Cover for the back and sides of a tufting head that turns about a vertical axis. 500 a year; handled, seen, full of lint.

- Datum: turning axis; x right, y back; z from the bearing plate below.
- Fixed to a frame's back at y 24: M3 at (x, z) 0/109, ±12/176.
- A front lid meets it at y −24, rim 75 wide, z 3 to 184.
- It goes on from behind, round a 48 mm collar at the bottom and a 34 mm flange at the top.
- Right: a motor, 35.8 mm across, on y 0, z 154, ends at x 35; its boss and tags reach x 41, within y ±14. A soft cap, 55 mm, snaps into a 44 mm hole in a 2 mm wall.
- Left: yarn eyelet, 7 mm, at y 20, z 46.
- Crank screws sweep out to x ±33.8, within 25 mm of the crank's axis at y 0, z 113. A gear 74.5 mm across turns on the same axis, at x −20 to −25.
- Turning room: 68 mm radius.

A light, closed shape with bosses, seen by the user, suits moulded ABS with 2 mm walls. The sides lean 1° from the seam back to y 41, so it leaves the mould backward. The crank's screws still pass about 0.9 mm inside the wall.

It slides on from behind, but the motor's tail stands out through the side. A 20 mm slot therefore runs from the 44 mm hole forward to the seam and lets boss, tags and leads through. The 55 mm cap covers the hole. Hole and slot need a slide in the mould.

Bottom and top have open notches for collar and flange, 0.3 mm clear all round. Their edges lean 3°, because the mould's halves shut on each other there.

Three bosses run from the back wall to the frame and are hollowed from outside by 6.2 mm wells. The screw heads sit deep inside and clamp a 2 mm floor straight on to the frame. The eyelet's 7.2 mm hole is drilled afterwards, which saves a second slide. A shallow stripe, 0.4 mm deep, marks the right side. It would catch as the mould opens, because the side leans only 1°. The slide for hole and slot must therefore form the stripe too, and reach from z 6 to 181.

The part in CadQuery (millimetres):

```python
"""Head shell."""

import math
import cadquery as cq

RIGHT, LEFT = 1, -1
CLEARANCE = {2.5: 2.9, 3: 3.4, 3.5: 3.9, 4: 4.5, 5: 5.5}
DRAFT = 1  # degrees, on moulded walls
PIN_DRAFT = 0.5  # degrees, on bosses and cored holes
SLOPE = math.tan(math.radians(DRAFT))
SHUT_OFF = 3  # degrees, on the edges of notches, where the halves of a mould shut on each other
SHUT_SLOPE = math.tan(math.radians(SHUT_OFF))
EYELET_D = 7
THIN_WALL = 2
SHELL_W, SHELL_Y, SHELL_Z, SEAM_Y, SHELL_R = 75, (-52, 41), (3, 184), -24, 3
SHELL_SCREWS = [(0, 109), (-12, 176), (12, 176)]
WELL_D, WELL_BOSS = 6.2, 9  # the wells that the shell's screws sit in
SHELL_STRIPE, STRIPE_DEEP = [(-22, 6), (-4, 6), (-4, 66), (20, 92), (20, 181), (-0.5, 181), (-0.5, 107), (-22, 84)], 0.4
ROUND_HOLE, TAIL_SLOT = 44, 20  # under the cap: its spigot passes between the motor and the crank's pin, and a slot runs out to the seam
YARN_EYE = (20, 46)
FRAME_DEEP = 48
NEEDLE_MOTOR_Z = 154
NOSE_DECK_D = 48
SPINDLE_FLANGE = (34, 4)


def shell_body(wall=0):
    """The outside of the head's shell, or with wall the room in it."""
    reach = SHELL_Y[1] - SEAM_Y - wall
    return (
        cq.Workplane("ZX", origin=(0, SEAM_Y, sum(SHELL_Z) / 2))
        .rect(SHELL_Z[1] - SHELL_Z[0] - 2 * wall, SHELL_W - 2 * wall)
        .extrude(reach, taper=DRAFT)
        .faces(">Y").edges("|Z").fillet(SHELL_R + 1 - wall)
        .faces("<Z or >Z").edges("not <Y").fillet(SHELL_R - wall)
    )


def on_shell_wall(side, y, z):
    """The plane on the shell's drafted side at a point, facing out of it."""
    at = cq.Vector(side * (SHELL_W / 2 - (y - SEAM_Y) * SLOPE), y, z)
    out = cq.Vector(side, SLOPE, 0).normalized()
    return cq.Plane(at, out.cross(cq.Vector(0, 0, -1)), out)


def screw_boss(x, z, floor_y):
    """A boss from the floor out to the back, joined to the top wall if it is near it."""
    boss = cq.Workplane("ZX", origin=(x, floor_y, z))
    if z > SHELL_Z[1] - 10:
        boss = boss.center(WELL_BOSS / 2, 0).slot2D(2 * WELL_BOSS, WELL_BOSS)
    else:
        boss = boss.circle(WELL_BOSS / 2)
    return boss.extrude(SHELL_Y[1] - floor_y, taper=-PIN_DRAFT).intersect(shell_body(THIN_WALL / 2))


def screw_well(x, z, floor_y):
    """The hollow for a screw's head, from outside, and the screw's hole through the floor."""
    head = (
        cq.Workplane("ZX", origin=(x, floor_y + THIN_WALL, z))
        .circle(WELL_D / 2)
        .extrude(SHELL_Y[1] - floor_y, taper=-PIN_DRAFT)
    )
    hole = cq.Workplane("ZX", origin=(x, floor_y, z)).circle(CLEARANCE[3] / 2).extrude(THIN_WALL)
    return head.union(hole)


def shell_notch(d, z):
    """The shell slides on from behind, round the nose and the spindle."""
    r = d / 2 + 0.3
    seam, end = r - SEAM_Y * SHUT_SLOPE, r - r * SHUT_SLOPE
    profile = (
        cq.Sketch()
        .polygon([(seam, SEAM_Y), (end, r), (-end, r), (-seam, SEAM_Y), (seam, SEAM_Y)])
        .vertices(">Y")
        .fillet(r - 0.2)
    )
    return cq.Workplane("XY", origin=(0, 0, z - 2 * THIN_WALL)).placeSketch(profile).extrude(4 * THIN_WALL)


shell = shell_body().cut(shell_body(THIN_WALL))
for x, z in SHELL_SCREWS:
    shell = shell.union(screw_boss(x, z, FRAME_DEEP / 2))
for x, z in SHELL_SCREWS:
    shell = shell.cut(screw_well(x, z, FRAME_DEEP / 2))
for d, z in ((NOSE_DECK_D, SHELL_Z[0]), (SPINDLE_FLANGE[0], SHELL_Z[1])):
    shell = shell.cut(shell_notch(d, z))

stripe = cq.Workplane(on_shell_wall(RIGHT, 0, 0)).polyline(SHELL_STRIPE).close().extrude(-STRIPE_DEEP)
shell = shell.cut(stripe)

# the motor's tail stands out here
round_hole = (
    cq.Workplane(on_shell_wall(RIGHT, 0, NEEDLE_MOTOR_Z))
    .workplane(offset=-(THIN_WALL + 0.1))
    .circle(ROUND_HOLE / 2)
    .extrude(2 * THIN_WALL + 0.2)
)
shell = shell.cut(round_hole)

# the shell slides on over the tail and its leads
tail_slot = cq.Workplane("XY").box(2 * THIN_WALL, -SEAM_Y, TAIL_SLOT).translate(
    (SHELL_W / 2 - THIN_WALL, SEAM_Y / 2, NEEDLE_MOTOR_Z)
)
shell = shell.cut(tail_slot)

yarn_eye = (
    cq.Workplane("YZ", origin=on_shell_wall(LEFT, *YARN_EYE).origin - cq.Vector(0.1, 0, 0))
    .circle((EYELET_D + 0.2) / 2)
    .extrude(THIN_WALL + 0.3)
)
shell = shell.cut(yarn_eye)

result = shell
```
